A drone arm must be held firmly between two centre plates, yet slide out when it is damaged.

Datum: the frame's centre, along the arm's axis.
- Arm: thin carbon tube, 40 mm outside, 38 inside, inner end at radius 83. It has a 3.1 mm hole in its top at radius 90.5, for setting its angle.
- Plates: 1.5 mm thick, inner faces 22.5 mm above and below the axis. Both have 4.5 mm holes at radii 88 and 133.5, 17.5 mm to each side. The upper one also has a 3.4 mm hole on the axis at radius 90.5.
- The lower plate also has slots on the axis at these radii, 8.3 mm wide and 12.3 and 9.3 mm long.
- Tool access for releasing the arm: from above only, through 6.5 mm holes at the same radii, 25.3 mm to the left of the axis, looking outward.
- Load: 120 N upward on the arm at radius 825.
- Room: 40 mm to each side of the axis.
- Wet, dusty service. 1,200 a year.

The arm's moment passes to the plates, 45 mm apart, as 120 x 714 / 45 = 1.9 kN along each. The screws carry it, so I put the metal round them: a 12 mm and a 9 mm flange, joined by a thin 43 mm barrel.

At 1,200 a year a special 6061 extrusion pays. It brings the rails, the ear and the locating tabs with it; the piece is sawn to 56 mm, bored, and cut away between the flanges.

The bore is 40.1 mm, with a 1 mm lip that stops the tube at radius 83. One side is slit by only 0.8 mm. The ear's tips meet before the slit's edges can dent the carbon, and the two M3 bolts then draw the band tight. Eight M4 threads take the plates' screws and stop short of the bore.

The keeper's thread is at the inner end, so the tube has no hole where it is bent hardest, at the clamp's outer end.

CAD program (build123d, mm):

```python
"""Root clamp. x runs outward along the arm's axis from the clamp's inner end, which lies at radius 82; z is up."""

import math
from build123d import *

LEAD_IN = 0.5
CLEAR = {2.5: 2.9, 3: 3.4, 4: 4.5, 6: 6.4}
PITCH = {2.5: 0.45, 3: 0.5, 4: 0.7, 6: 1}
PINCH_SLIT_W = 0.8  # the tips of a clamp's ears meet before its slit's edges dent the tube, and the screws then draw the band tight
PLATE_GAP = 45
TAB_H = 1.2
ROOT_L = 56
ROOT_LIP = 1
ROOT_BORE, ROOT_LIP_D, ROOT_D = 40.1, 38, 43
ROOT_INNER_FLANGE, ROOT_OUTER_FLANGE = 12, 9
ROOT_HALF, ROOT_RAIL_Y, ROOT_PAD_HALF, ROOT_VALLEY = 22, 13.5, 4, (11, 18.8)
ROOT_SCREW_Y, ROOT_THREAD, ROOT_DRILL = 17.5, 7.6, 8.7
ROOT_EAR_Y = 29
ROOT_EAR_TOP = 5
ROOT_EAR_BOTTOM = -6.5
ROOT_PINCH_Y = 25.3
KEEPER_X = 8.5
BASE = (Align.CENTER, Align.CENTER, Align.MIN)
HUNG = (Align.CENTER, Align.CENTER, Align.MAX)


def tan(angle):
    return math.tan(math.radians(angle))


def blind_hole(d, depth):
    """A hole from z = 0 down to depth, with the drill's point below it."""
    with BuildPart(mode=Mode.PRIVATE) as hole:
        with BuildSketch(Plane.XZ):
            Polygon((0, 0), (0, -depth - d / 2 * tan(20)), (d / 2, -depth), (d / 2, 0), align=None)
        revolve(axis=Axis.Z)
    return hole.part


def tapped_hole(d, thread, drilled=None):
    """A blind tapped hole from z = 0 down, as a rule drilled three pitches past its thread."""
    with BuildPart(mode=Mode.PRIVATE) as hole:
        add(blind_hole(d - PITCH[d], drilled or thread + 3 * PITCH[d]))
        Cylinder(d / 2, thread, align=HUNG)
    return hole.part


ROOT_FLANGES = [(ROOT_INNER_FLANGE / 2, ROOT_INNER_FLANGE), (ROOT_L - ROOT_OUTER_FLANGE / 2, ROOT_OUTER_FLANGE)]  # middle, length
ROOT_HOLES = [(x, side * ROOT_SCREW_Y) for x, _ in ROOT_FLANGES for side in (1, -1)]


def root_section():
    """The outline (y, z) of a root clamp's extrusion: a rail at each corner, a pad above, a tab below, and the pinch ear."""
    top, (valley_y, valley_z) = PLATE_GAP / 2, ROOT_VALLEY
    corner = [(ROOT_PAD_HALF, top), (valley_y, valley_z), (ROOT_RAIL_Y, valley_z), (ROOT_RAIL_Y, top), (ROOT_HALF, top)]
    side = corner + [(y, -z) for y, z in reversed(corner)] + [(ROOT_PAD_HALF, -top - TAB_H)]
    ear = [(ROOT_HALF, ROOT_EAR_TOP), (ROOT_EAR_Y, ROOT_EAR_TOP), (ROOT_EAR_Y, ROOT_EAR_BOTTOM), (ROOT_HALF, ROOT_EAR_BOTTOM)]
    return corner + ear + side[len(corner):] + [(-y, z) for y, z in reversed(side)]


def root_screw_places():
    return [Location((x, y, side * PLATE_GAP / 2), (90 - side * 90, 0, 0)) for side in (1, -1) for x, y in ROOT_HOLES]


with BuildPart() as clamp:
    for x, length in ROOT_FLANGES:
        with BuildSketch(Plane.YZ.offset(x)):
            Polygon(*root_section()[::-1], align=None)
        extrude(amount=length / 2, both=True)
    with BuildSketch(Plane.YZ):
        Circle(ROOT_D / 2)
    extrude(amount=ROOT_L)
    with BuildSketch():
        Polygon((0, 0), (ROOT_L, 0), (ROOT_L, ROOT_BORE / 2 + LEAD_IN), (ROOT_L - LEAD_IN, ROOT_BORE / 2), (ROOT_LIP, ROOT_BORE / 2), (ROOT_LIP, ROOT_LIP_D / 2), (0, ROOT_LIP_D / 2), align=None)
    revolve(axis=Axis.X, mode=Mode.SUBTRACT)
    Box(ROOT_L, ROOT_EAR_Y, PINCH_SLIT_W, align=(Align.MIN, Align.MIN, Align.CENTER), mode=Mode.SUBTRACT)
    with Locations(*[(x, ROOT_PINCH_Y) for x, _ in ROOT_FLANGES]):
        Cylinder(3 / 2, -ROOT_EAR_BOTTOM, align=HUNG, mode=Mode.SUBTRACT)
        Cylinder(CLEAR[3] / 2, ROOT_EAR_TOP, align=BASE, mode=Mode.SUBTRACT)
    with Locations(*root_screw_places()):
        add(tapped_hole(4, ROOT_THREAD, ROOT_DRILL), mode=Mode.SUBTRACT)
    with Locations((KEEPER_X, 0)):
        Cylinder(3 / 2, PLATE_GAP / 2, align=BASE, mode=Mode.SUBTRACT)

result = clamp.part
```
